See-through guard over the sample of an electroporator. Measure forward and up from the hinge axis, in the plane of the shut rim, which slopes 25° down to the front; x from the middle.
- Turns 90° on a 3 mm pin, in slots from x ±15 to ±32.
- Enters an opening 64 mm wide whose front edge is 65.8 forward and 5 up, and lands on rests at x ±20, 61 to 69 forward.
- Covers a 15.5 mm square cap, 32 forward, that reaches 16 up, or 22 up if the cuvette is misplaced.
- A latch hook, 15 wide, reaches in from the front to 63.7 forward, 3.0 to 6.8 up, and holds the lid down.
- Behind the axis it carries a contact bar, level when shut, its seats at axis height. M3 screws at x ±24, 20 back.
- Open, the bar stops on a wall 28 to 35 from the axis; someone leans on the front edge with 50 N.
- Mild cleaner only. 300 a year.

Clear polycarbonate, because the guard must show the sample and take a knock without splintering. Dome, hinge arms and tails are one moulding, so nothing can come loose between guard and contact bar.

The dome is 63 mm wide and 55 mm long, with 2.5 mm walls. At 30 mm high it has 27.5 mm inside, enough for a cap standing 22 mm up. Large radii, 22 mm in front and 27 mm behind, keep it smooth to wipe. A 16 × 4.8 mm window in the front wall starts 2.7 mm above the rim and takes the hook with 0.3 mm of play below it.

Two arms, 15 mm wide, end in R4 knuckles bored 3.2 mm for the pin. Their tails are turned 25 degrees, so they lie level when shut. The 50 N load sets their thickness: 50 × 66 / 2 = 1,650 N·mm a tail at most. At 4 mm thick that is 1,650 / 40 = 41 MPa, against about 60 MPa for the material. At 3 mm it would be 73 MPa.

The part in build123d (millimetres):

```python
"""Lid."""

from build123d import *

SLOPE = 25
M3_CLEAR = 3.4
SIDES = (-1, 1)
WALL = 2
DRAFT = 1
PIN_FREE = 3.2
LID_W = 63
LID_L = 55
LID_H = 30
LID_REACH = 65
LID_T = 2.5
LID_R = (22, 27)
LID_EDGE = 5
ARM_W, ARM_X, ARM_ROOT, KNUCKLE_R, CATCH_W, CATCH_Z, CATCH_H = 15, 23.5, 8, 4, 16, 2.7, 4.8
TAIL_L = 26
TAIL_T = 4
TAIL_SCREW = (24, 20)
BRIDGE_AT = (31, 53)
TAIL_Z = KNUCKLE_R - TAIL_T
LOW = (Align.CENTER, Align.CENTER, Align.MIN)


def span(width, y0, y1):
    """A rectangle about x = 0, from y0 to y1."""
    return Pos(0, (y0 + y1) / 2) * Face.make_rect(width, y1 - y0)


TAIL_SCREWS, BRIDGE_SCREWS = ([(side * x, y) for side in SIDES] for x, y in (TAIL_SCREW, BRIDGE_AT))


def hood(inset=0):
    """The lid's dome as a solid, or the room inside it; its rim lies on z = 0."""
    with BuildPart() as dome:
        with BuildSketch():
            add(span(LID_W - 2 * inset, inset - LID_REACH, LID_L - LID_REACH - inset))
        extrude(amount=LID_H - inset, taper=DRAFT)
        for end, radius in zip((0, -1), LID_R):
            fillet(dome.edges().filter_by(Axis.X).group_by(Axis.Z)[-1].sort_by(Axis.Y)[end], radius - inset)
        fillet([e for f in dome.faces() if abs(f.normal_at().X) > 0.9 for e in f.edges() if e.center().Z > 0.1], LID_EDGE - inset)
    return dome.part


def arm_section():
    """A hinge arm from the side, drawn with the rim level and the front to the left: root, knuckle, and the tail that carries the contact bar."""
    with BuildSketch() as arm:
        root = LID_L - LID_REACH - LID_EDGE
        Polygon((root, 0), (0, 0), (0, KNUCKLE_R), (-KNUCKLE_R, KNUCKLE_R), (root, ARM_ROOT), align=None)
        Circle(KNUCKLE_R)
        with Locations(Rot(0, 0, -SLOPE) * Pos(0, TAIL_Z)):
            Rectangle(TAIL_L, TAIL_T, align=(Align.MIN, Align.MIN))
        for corner in ((-KNUCKLE_R, 0), Vector(KNUCKLE_R, TAIL_Z).rotate(Axis.Z, -SLOPE)):
            fillet(arm.vertices().sort_by_distance(corner)[0], WALL)
    return arm.sketch


def catch_window():
    with BuildPart() as window:
        with Locations((0, -LID_REACH, CATCH_Z)):
            Box(CATCH_W, 4 * LID_T, CATCH_H, align=LOW)
    return window.part


def pin_core(side, length=LID_W / 2):
    """A knuckle's bore, which widens outward by the least draft."""
    with BuildPart() as core:
        with BuildSketch(Plane.YZ.offset(side * (ARM_X - ARM_W / 2 - 0.5))):
            Circle(PIN_FREE / 2)
        extrude(amount=side * length, taper=-DRAFT / 2)
    return core.part


def lid_moulding():
    with BuildPart() as lid:
        with BuildSketch(Plane.YZ):
            add(arm_section())
        extrude(amount=LID_W, both=True)
        with BuildSketch(Plane.XY.offset(-LID_H)):
            with GridLocations(2 * ARM_X, 0, 2, 1):
                Rectangle(ARM_W + 0.5, 2 * LID_REACH)
        extrude(amount=2 * LID_H, taper=DRAFT / 2, mode=Mode.INTERSECT)
        add(hood())
        add([hood(LID_T), catch_window(), *map(pin_core, SIDES)], mode=Mode.SUBTRACT)
    return lid.part


with BuildPart() as lid:
    add(lid_moulding())
    with Locations(Rot(-SLOPE, 0, 0)), Locations(*[(x, y, KNUCKLE_R) for x, y in TAIL_SCREWS]):
        Hole(M3_CLEAR / 2, TAIL_T)

result = lid.part
```
